Needed: 4,000 a year, two per serving robot, to fix a hub motor's axle under a flat steel wheel arm.

Datum: the arm's underside above the axle; x outboard, y rearward, z up.
- Axle: 20 mm diameter along x, with flats 15 mm apart; the upper flat lies on the arm at z = 0. Its shoulder must stop at x = 27.
- Arm: S235, 6 mm thick and 53 mm wide above the axle; M6 threads at 36 x 36 mm, open to below; reamed 4 mm holes at (0, ±20) that set the wheel's direction. Their pins are pressed 5 mm deep into the block: a round one at y = -20, and at y = 20 a diamond pin, whose collar, 5 mm across and 0.6 mm thick, lies sunk in the block's top. Screws are reached from below only.
- Damper: an eye on the inboard side, from x = -33 to -8, at y = 44, z = -18, on a shoulder screw with M6 thread.
- A rubber stop, 13 mm across, has its top at (0, 40, -39). The arm, pivoted at y = -75, should meet it after about 4 degrees of drop.
- Load: 400 N up at x = 70, and 13 N·m of motor torque.

The axle must neither turn nor tilt, so the block clamps its flats against the arm. It is milled from 6061-T6, because the slot, pin holes and damper thread must agree with each other.

The slot is 20.1 mm wide and 14.5 mm deep for flats 15 mm apart. The block therefore stands 0.5 mm off the arm, and the four M6 screws press on the axle alone. The wheel's 400 N x 70 mm = 28 N·m, over the 36 mm pitch, puts about 780 N on a pair of screws. Their heads sit in counterbores from below. They get 3 N·m and thread locker, which gives about 2.5 kN each. The screws on either side of the axle pull the arm down 11.4 mm beyond the edge of its flat: 2 x 2,500 N x 11.4 mm / (53 x 6² / 6 mm³) = 180 MPa, under the 235 MPa of S235. The 10 N·m usual for M6 would bend the arm for good.

The body is 54 mm square, so its outer face at x = 27 stops the axle's shoulder. A lug 16 mm wide runs back to y = 55. It takes the damper's thread right through and, with the block 30 mm high, its underside lands on the rubber stop after 4 degrees. Being symmetrical about x = 0, one block fits both sides.

The model, in CadQuery:

```python
"""Axle block. Origin: the middle of its top, which stands 0.5 mm below the arm's underside (z = 0 in the brief) so that the screws clamp the axle's flats. The axle's shoulder stops on its outer face."""

import cadquery as cq

CLEAR = {3: 3.4, 3.5: 3.8, 4: 4.5, 5: 5.5, 6: 6.6, 8: 9}  # clearance holes by screw size
DOWEL_D = 4
COLLAR_SINK = 6.4
TYRE_D = 165
AXLE_Z = TYRE_D / 2
AXLE_D = 20
AXLE_FLATS = 15
CLAMP_PITCH = 36
ROCKER_Z = AXLE_Z + AXLE_FLATS / 2
ROCKER_W = 54
AXLE_BLOCK_H, AXLE_SLOT, CLAMP_GAP, LUG_W, LUG_END, LUG_R = 30, AXLE_D + 0.1, 0.5, 16, 55, 6.5
AXLE_DOWELS, DOWEL_SEAT = [(0, -20), (0, 20)], 5
CLAMP_BORE = (11, 6.5)
DAMPER_LOW = (44, 72)
FAR = 700

# lug for the damper
lug = cq.Workplane("XY").center(0, LUG_END / 2).rect(LUG_W, LUG_END).extrude(-AXLE_BLOCK_H)
slot = cq.Workplane("XY").rect(FAR, AXLE_SLOT).extrude(-(AXLE_FLATS - CLAMP_GAP))
damper_hole = (
    cq.Workplane("YZ")
    .center(DAMPER_LOW[0], DAMPER_LOW[1] - ROCKER_Z + CLAMP_GAP)
    .circle(3)
    .extrude(FAR / 2, both=True)
)

block = (
    cq.Workplane("XY")
    .rect(ROCKER_W, ROCKER_W)
    .extrude(-AXLE_BLOCK_H)
    .union(lug)
    .edges("|Z")
    .filter(lambda e: e.Center().y < LUG_END - 1 and abs(e.Center().x) < LUG_W)
    .fillet(LUG_R)
    .edges("|Z")
    .filter(lambda e: abs(e.Center().x) > ROCKER_W / 2 - 1 or e.Center().y > LUG_END - 1)
    .fillet(2)
    .cut(slot)
)

block = (
    block.faces("<Z")
    .workplane(origin=(0, 0, -AXLE_BLOCK_H))  # screwed from below
    .rarray(CLAMP_PITCH, CLAMP_PITCH, 2, 2)
    .cboreHole(CLEAR[6], CLAMP_BORE[0], CLAMP_BORE[1])
)

block = (
    block.copyWorkplane(cq.Workplane("XY"))
    .pushPoints(AXLE_DOWELS)
    .hole(DOWEL_D, DOWEL_SEAT + 1)
    .pushPoints(AXLE_DOWELS)
    .hole(DOWEL_D - 0.2, DOWEL_SEAT + 2)
    .pushPoints(AXLE_DOWELS[1:])
    .cskHole(DOWEL_D, COLLAR_SINK, 90, DOWEL_SEAT)
)

result = block.cut(damper_hole)
```
